- Cross frame in a drone's nose at y 154 from the nose tip. With a second frame it carries the battery tray and keeps the sides of the open bay from spreading.
- x from the centre plane, z from the ground. The skin here is 1 mm, about 92 in half width, its lowest point at z 101.
- A backing strip 20 wide and 0.8 thick runs along the keel seam.
- The tray is 3 thick, its underside at z 120, reaching x ±66; its edges may be notched beyond x ±54.
- Batteries fill x ±64, z 123 to 213, and lift out upward.
- Along each side of the opening runs an angle rail that rises aft at 9.5°. At the frame's front face: flange underside at z 217.3, its 1.5 mm wall against the skin down to z 204.6.
- A sensor lead under 5 mm wide passes along the wall; water must drain aft.
- Load: half of 5.1 kg of batteries at 3 g, 75 N. 100 a year.

The batteries come out upward, so the frame can't close over them. It becomes a U: a crossbar under the tray and an arm up each side to the rail. All of it lies in one plane, so it is laser-cut from 6 mm plywood, which is light and glues well to the skin.

The crossbar is about 16 mm deep in the middle. Water drains through a notch in its lower edge, at the centre, 5 wide and reaching 4 above the seam strip's notch, and kept free of glue. Its top is round, so that no sharp corner starts a crack. A 5 mm hole at half the bar's depth would weaken it less, but its lower edge would be at z 109.4, and water would stand about 7 mm deep on the skin ahead of the frame. With the notch about 1 mm stays, held by the seam strip. Taken as a beam between the arms, with 75 N spread over the tray, the 12 mm left above the notch see about 10 MPa, against 6 with the hole, which plywood bears. The second frame needs the same notch, or the water stops there; that is asked of its designer.

Small shoulders from x 54 outward rise through the tray's notches and locate it. The arms start at x 69, which leaves 5 mm beside the batteries. Near the top they step in by 1.6 mm to clear the rail's wall, and end under its flange. An 8 mm hole in each arm passes the lead, and a notch at the keel clears the seam strip.

CAD program (CadQuery, mm):

```python
"""Front cradle, drawn flat: its y is the aircraft's z, from the ground, and its own z runs toward the nose from the plate's middle, at the aircraft's y 154."""

import math
import cadquery as cq

GLUE = 0.1
PLY = 3  # ribs, bulkheads and trays
HULL_ROWS = [(0, 6, 156, 150, 144, 2, 2), (2, 16, 163, 150, 138, 2, 2), (8, 31, 174, 151, 130, 2.3, 2.3), (18, 45, 184, 153, 124, 2.6, 2.5),
             (36, 60, 196, 156, 118, 2.8, 2.7), (68, 76, 213, 161, 112, 3, 2.8), (130, 90, 239, 170, 103, 3, 2.9), (210, 95, 262, 180, 98, 3, 2.9),
             (300, 93, 279, 190, 95, 3, 2.9), (345, 91, 284, 194, 95, 3, 2.9), (368, 90, 286, 197, 97, 3, 2.9), (390, 88, 287, 199, 108, 3, 2.9),
             (412, 87, 288, 201, 127, 3, 2.9), (436, 86, 289, 203, 135, 3, 2.9), (470, 84, 289, 205, 137, 3, 2.9), (530, 82, 288, 208, 137, 3, 2.9),
             (620, 78, 283, 212, 138, 3, 2.9), (720, 72, 277, 215, 141, 3, 2.9), (850, 61, 272, 220, 153, 2.9, 2.8), (980, 47, 269, 226, 173, 2.8, 2.7),
             (1100, 37, 268, 231, 191, 2.6, 2.5), (1210, 31, 268, 237, 204, 2.3, 2.3), (1300, 28, 268, 240, 212, 2.1, 2.1), (1335, 28, 268, 240, 212, 2.1, 2.1)]
HULL_WALL = 1.0
HULL_DRAFT = 1.5  # both halves lean away from the seam
LAND = 6  # a hatch laps the skin round its opening
CRADLE_DRAIN = (5, 4)  # width of the notch, and its height above the seam strip's
SEAM_STRIP, STRIP_BOND = (20, 0.8), 0.2  # bonded under the seam, half to each side
CRADLES_Y = (154, 256)
HATCH_RAIL = (14, 9, 1.5)  # height, flange and wall
CRADLE = 6
CRADLE_SHOULDER = 54
BAY_HALF = 69
LEAD_HOLE_D = 8
CRADLE_LEAD_AT = (80, 174)
TRAY_Z = 121.5
TRAY_HALF = 66
ROOT_X = 100


def about(middle, size):
    return middle - size / 2, middle + size / 2


def curve(xs, ys):
    """A smooth function through the points that never overshoots them."""
    rates = [(q - p) / (b - a) for a, b, p, q in zip(xs, xs[1:], ys, ys[1:])]
    slopes = [rates[0], *(2 * p * q / (p + q) if p * q > 0 else 0 for p, q in zip(rates, rates[1:])), rates[-1]]

    def value(x):
        k = min(max(sum(a <= x for a in xs) - 1, 0), len(xs) - 2)
        h = xs[k + 1] - xs[k]
        t = (x - xs[k]) / h
        return (1 + 2 * t) * (1 - t) ** 2 * ys[k] + t * (1 - t) ** 2 * h * slopes[k] + t * t * (3 - 2 * t) * ys[k + 1] + t * t * (t - 1) * h * slopes[k + 1]

    return value


def ring(points):
    return cq.Wire.assembleEdges([cq.Edge.makeSpline(points, periodic=True, parameters=[float(k) for k in range(len(points) + 1)])])


def pod(rows, inset, step, count, draft=0.0):
    """The room that lies inset under the skin of a body along y through rows of full ovals, open at its end. draft is for halves pulled along x."""
    marks = [0]
    for a, b in zip(rows, rows[1:]):
        marks.append(marks[-1] + math.hypot(b[0] - a[0], b[1] - a[1]))
    columns = [curve(marks, column) for column in zip(*rows)]

    def spot(t, angle):
        y, half, top, mid, bottom, n_above, n_below = (f(t) for f in columns)
        c, s = math.sin(angle), -math.cos(angle)
        high, n = (top - mid, n_above) if s > 0 else (mid - bottom, n_below)
        r = (abs(c) ** n + abs(s) ** n) ** (-1 / n)
        return cq.Vector(r * c * half, y, mid + r * s * (high - math.tan(math.radians(draft)) * abs(half * r * c)))

    def inside(t, angle):
        normal = (spot(t + 0.2, angle) - spot(t - 0.2, angle)).cross(spot(t, angle + 0.01) - spot(t, angle - 0.01))
        return spot(t, angle) - normal.normalized() * inset

    stations = [a + (b - a) * k / parts for a, b in zip(marks, marks[1:]) for parts in [math.ceil((b - a) / step)] for k in range(parts)] + [marks[-1]]
    rings = [[inside(t, k * math.tau / count) for k in range(count)] for t in stations]
    rings[0] = [cq.Vector(p.x, rows[0][0] + inset, p.z) for p in rings[0]]
    rings[-1] = [cq.Vector(p.x, rows[-1][0] + 3 * abs(inset), p.z) for p in rings[-1]]
    return cq.Solid.makeLoft([ring(r) for r in rings])


def hull(inset=0.0):
    return pod(HULL_ROWS, inset, 36, 40, HULL_DRAFT)


def hit(body, start, way):
    """Where a ray from inside a body meets its skin."""
    ray = cq.Edge.makeLine(start, start + way * 400)
    return start + way * ray.intersect(body).Edges()[0].Length()


def frame_outline(y, thickness, inset=HULL_WALL + GLUE):
    """The outline of the largest plate that stands across the fuselage at y, in (x, z)."""
    mid = curve(*zip(*((row[0], row[3]) for row in HULL_ROWS)))(y)
    body = hull(inset)
    half = []
    for k in range(21):
        way = cq.Vector(math.sin(k * math.pi / 20), 0, -math.cos(k * math.pi / 20))
        reach = min((hit(body, cq.Vector(0.01, face, mid), way) - cq.Vector(0, face, mid)).Length for face in about(y, thickness))
        half.append(cq.Vector(way.x * reach, mid + way.z * reach, 0))
    return ring(half + [cq.Vector(-p.x, p.y, 0) for p in half[-2:0:-1]])


def half_plate(outline):
    """The half of a cradle's thickness that lies above z = 0."""
    return cq.Workplane("XY").add(outline).toPending().extrude(CRADLE / 2)


STRIP_INSET = HULL_WALL + STRIP_BOND + SEAM_STRIP[1]
FRONT_HATCH = (66, 199, 9.5)  # y and z of its front end at the seam, and its tilt
RAIL_TOP = LAND - 0.5
y = CRADLES_Y[0]


def under_rail(depth):
    hatch_y, hatch_z, tilt = FRONT_HATCH[0], FRONT_HATCH[1], math.radians(FRONT_HATCH[2])
    up = RAIL_TOP - depth
    return hatch_z + (up - GLUE) * math.cos(tilt) + (y - CRADLE / 2 - hatch_y + up * math.sin(tilt)) * math.tan(tilt)


(height, _, wall), seat = HATCH_RAIL, TRAY_Z - PLY / 2 - GLUE
outline = half_plate(frame_outline(y, CRADLE))
over_strip = frame_outline(y, CRADLE, STRIP_INSET + GLUE)
keel = over_strip.BoundingBox().ymin  # the lower edge over the seam strip
arm = [(CRADLE_SHOULDER, seat), (CRADLE_SHOULDER, TRAY_Z + 1), (TRAY_HALF, TRAY_Z + 1), (BAY_HALF, TRAY_Z + 6), (BAY_HALF, under_rail(wall)), (ROOT_X, under_rail(wall)), (ROOT_X, 300)]

# clear of the seam strips
strip = cq.Workplane("XY").rect(SEAM_STRIP[0] + 2 * GLUE, 600).extrude(CRADLE / 2).cut(half_plate(over_strip))

# the arms are narrowed beside the hatch's rails
rail = (
    cq.Workplane("XY", origin=(BAY_HALF, under_rail(height), 0))
    .rect(ROOT_X - BAY_HALF, ROOT_X, centered=False)
    .extrude(CRADLE / 2)
    .cut(outline.translate((-wall - GLUE, 0, 0)))
)

plate = (
    outline.cut(strip)
    .polyline(arm + [(-x, z) for x, z in arm[::-1]])
    .close()
    .cutBlind(CRADLE / 2)
    .cut(rail)
    .cut(rail.mirror("YZ"))
    .pushPoints([(-CRADLE_LEAD_AT[0], CRADLE_LEAD_AT[1]), CRADLE_LEAD_AT])
    .circle(LEAD_HOLE_D / 2)
    .cutBlind(CRADLE / 2)
    .pushPoints([(0, keel)])  # the upper half of this slot is the drain, kept free of glue
    .slot2D(2 * CRADLE_DRAIN[1], CRADLE_DRAIN[0], 90)
    .cutBlind(CRADLE / 2)
)

result = plate.mirror("XY", union=True)
```
